This plate is the front end of a peristaltic pump head. It holds one rotor bearing and hooks one side of a tubing cassette. Measure from the rotor axis, seen from the front.

- The bearing, 15 mm outside and 5 mm wide, lies flush with the plate's rear face and carries 50 N.
- A beam, 22 x 12 mm, meets the rear face 27 right, 3 below. It has M4 threads at 20.5 and 33.5 right, and 3 mm dowels standing out 3.5 mm at 27 right, 0 and 6 below.
- The cassette's tabs need rear slots 4.5 mm deep, the lower one 7 mm wide, the upper one open at the top. They seat 42 right, 13 below, and 32.5 right, 12 above, each pulling left with 25 N. With slack tubes the upper tab rests left of the rotor.
- Microplates pass 23.5 mm below the axis, a handle 22 mm above.

People lean on its top edge with 70 N. Ethanol and spills reach it. Yearly need: 500.

Bearing and slots share one face, so a single milled plate of 6061-T6, anodised, holds them in line.

- It is 9 mm thick. The bearing seat takes 5.3 mm and a relief for the inner ring ends at 6.5 mm. The last 2.5 mm stay closed, so splashes from the front cannot reach the bearing.
- It spans 16 mm below the axis to 20.5 above: 7.5 mm clear of the microplates and 1.5 mm under the handle.
- The slots open to the right, so the tubes' pull seats the tabs against their ends. The upper one, 8.5 mm high, is open at the top too. 4.5 mm of plate remain behind them.
- At the left a 7 mm pocket holds the resting tab behind a wall 6 mm high.
- Two dowel holes place the bearing, and two M4 screws clamp. A hand on the front edge gives 70 x 9 = 630 N mm. With the screws 6 mm above the beam's lower edge, that is 53 N each. Counterbores 4.2 mm deep sink their heads.

The part in build123d (millimetres):

```python
"""Front plate."""

from build123d import *

FRONT_PLATE = 9
PUMP_OUTLINE = [(-42.5, -16), (54.5, -16), (54.5, -1.5), (45, -1.5), (45, 20.5), (-15.5, 20.5), (-42.5, 5.5)]
SLOT_DEEP = 4.5
BEAM_AT = (27, -3)
BEAM_SCREWS = [(BEAM_AT[0] + x, BEAM_AT[1]) for x in (-6.5, 6.5)]
DOWEL_D, DOWEL_L, BEAM_DOWELS = 3, 8, [(BEAM_AT[0], BEAM_AT[1] + z) for z in (-3, 3)]  # they line the two bearings up
DOWEL_SEAT = DOWEL_D + 0.02
BEARING_D = 15
BEARING_W = 5
BEARING_SEAT = BEARING_D + 0.01
UP = (0, 0, 1)
FORE = (0, -1, 0)
AFT = (0, 1, 0)
BELOW = (Align.CENTER, Align.CENTER, Align.MAX)
CUT = Mode.SUBTRACT


def at(point, axis=UP, x=None):
    return Location(Plane(origin=point, z_dir=axis, x_dir=x))


def rect(x, y, radius=0, mode=Mode.ADD):
    """A rectangle from x[0] to x[1] and from y[0] to y[1]."""
    with Locations((sum(x) / 2, sum(y) / 2)):
        size = abs(x[1] - x[0]), abs(y[1] - y[0])
        RectangleRounded(*size, radius, mode=mode) if radius else Rectangle(*size, mode=mode)


def holes(places, d, depth):
    with Locations(*places):
        Cylinder(d / 2, depth, align=BELOW, mode=CUT)


def reamed(places, d, depth):
    """Blind dowel holes, with the drill's run-out under them."""
    holes(places, d, depth)
    holes(places, d - 0.2, depth + 0.6)


def corners_at(sketch, *points):
    return [sketch.vertices().sort_by_distance(point)[0] for point in points]


def cassette_slots():
    """Sketches the upper, lower and rest slots for the cassette's tabs."""
    upper, lower = Vector(32.5, 12), Vector(42, -13)
    rect((upper.X, 60), (upper.Y, 30), 2.2)
    rect((lower.X, 60), (lower.Y, lower.Y + 7), 2.2)
    Polygon((-50, -6), (-37, -6), (-37, 5), (-11, 20.5), (-11, 25), (-50, 25), align=None)
    rect((-40.5, -33.5), (-12, 3), 2.2)  # the resting tab drops in behind a wall


def pump_plate(thick, inward):
    """A pump plate with its slotted face on y = 0; the rotor lies toward y = inward."""
    with BuildPart(mode=Mode.PRIVATE) as plate:
        with BuildSketch(Plane.XZ) as outline:
            Polygon(*PUMP_OUTLINE, align=None)
            fillet(corners_at(outline, PUMP_OUTLINE[0], PUMP_OUTLINE[3]), 3.2)
            fillet(corners_at(outline, PUMP_OUTLINE[1], PUMP_OUTLINE[2], PUMP_OUTLINE[4]), 1)
        extrude(amount=thick * inward)
        with BuildSketch(Plane.XZ):
            cassette_slots()
        extrude(amount=SLOT_DEEP * inward, mode=CUT)
    return plate.part


with BuildPart() as plate:
    add(pump_plate(FRONT_PLATE, 1))
    holes([at((0, 0, 0), AFT)], BEARING_SEAT, BEARING_W + 0.3)
    holes([at((0, 0, 0), AFT)], 11, BEARING_W + 1.5)
    with Locations(*[at((x, -FRONT_PLATE, z), FORE) for x, z in BEAM_SCREWS]):
        CounterBoreHole(2.25, 4, 4.2)
    reamed([at((x, 0, z), AFT) for x, z in BEAM_DOWELS], DOWEL_SEAT, DOWEL_L / 2)

result = plate.part
```
